A spraying drone's frame has two side channels whose webs stand 358 mm apart inside, and this beam ties them together at the nose and again at the tail. Its ends enter the channels, which are 58 mm high inside and slope 6.5° fore and aft. Measured from the beam's centre, four M6 screws come through each web at 16 mm fore and aft and 15 mm up and down. Wiring looms in 19 mm grommets cross it level, 95 mm either side of the middle. At the nose an equipment tray hangs under it on M4 screws, at 36 and 120 mm either side on the centreline, and M4 bolts pass upright through it at 36 mm either side, 16 mm fore and aft. The arms bend it with 250 N m and twist it with up to 150 N m. We need 1,000 a year.

Twist asks for a closed box, and the end screws need metal to bite in, so one extruded section in 6061-T6 does both. It is 44 mm wide and 42 high, which clears the sloping channels. Each corner is solid for 11 mm round a 5 mm port that is tapped M6, 15 mm deep, at the sawn ends.

The upright walls are 2.6 mm, because the 19 mm loom holes cut them; top and bottom need only 1.6. At 150 N m the uprights carry 150,000 / (2 × 1,673 mm² × 2.6) = 17 MPa of shear away from the holes, and much more at their edges. The holes just fit between the solid corners. The floor is heavier than the top, which leaves the top 21.7 mm from the neutral axis, so bending gives 250,000 × 21.7 / 106,000 mm⁴ = 51 MPa there, where the upright bolts pass.

A bead inside the floor makes it 6 mm thick on the centreline, enough thread for the tray's M4 screws. Both beams are drilled alike, then powder-coated.

The model, in CadQuery:

```python
"""Cross beam."""

import cadquery as cq

BOTH = (1, -1)
BEAM_X = 183
BEAM_T = 4
SPAN = 2 * (BEAM_X - BEAM_T)
CROSS_W, CROSS_H, CROSS_T, CROSS_BEAD, PORT_Y, PORT_Z = 44, 42, 1.6, 6, 16, 15  # section with four screw ports and a bead to tap
CROSS_WEB, CROSS_CORNER, CROSS_CHAMFER = 2.6, 11, 3  # the upright walls, thicker for the looms' holes, and the solid corner round each port
TRAY_BOLTS = (-120, 120)
BOARD_BOLT = (36, 9.5)
KEEL_X = BOARD_BOLT[0]
KEEL_GRIP = 16
LOOM_X = 95
LOOM_D = 19


def cross_section():
    y, z = CROSS_W / 2 - CROSS_WEB, CROSS_H / 2 - CROSS_T
    in_y, in_z = CROSS_W / 2 - CROSS_CORNER, CROSS_H / 2 - CROSS_CORNER
    quarter = [(y, in_z), (in_y + CROSS_CHAMFER, in_z), (in_y, in_z + CROSS_CHAMFER), (in_y, z)]
    bead = [(-6, -z), (-4, CROSS_BEAD - CROSS_H / 2), (4, CROSS_BEAD - CROSS_H / 2), (6, -z)]
    void = quarter + [(-a, b) for a, b in quarter[::-1]] + [(-a, -b) for a, b in quarter] + bead + [(a, -b) for a, b in quarter[::-1]]
    return (
        cq.Workplane("YZ")
        .rect(CROSS_W, CROSS_H)
        .polyline(void).close()
        .rarray(2 * PORT_Y, 2 * PORT_Z, 2, 2).polygon(24, 5)
    )


KEEL_BOLTS = [(s * KEEL_X, e * KEEL_GRIP) for s in BOTH for e in BOTH]

part = cross_section().extrude(SPAN / 2, both=True)

# tapped holes in the bead, and the keel's bolts right through
underside = cq.Workplane("XY", origin=(0, 0, -CROSS_H / 2))
part = part.cut(
    underside.pushPoints([(x, 0) for x in (*TRAY_BOLTS, -KEEL_X, KEEL_X)]).circle(4 / 2).extrude(CROSS_BEAD + 0.5)
)
part = part.cut(underside.pushPoints(KEEL_BOLTS).circle(4.5 / 2).extrude(CROSS_H))

# the looms' holes
part = part.cut(
    cq.Workplane("XZ").pushPoints([(s * LOOM_X, 0) for s in BOTH]).circle(LOOM_D / 2).extrude(CROSS_W / 2, both=True)
)

# tapped ends of the screw ports
for s in BOTH:
    part = part.cut(
        cq.Workplane("YZ", origin=(s * SPAN / 2, 0, 0))
        .rarray(2 * PORT_Y, 2 * PORT_Z, 2, 2)
        .circle(6 / 2)
        .extrude(-s * (15 + 0.5))
    )

result = part
```
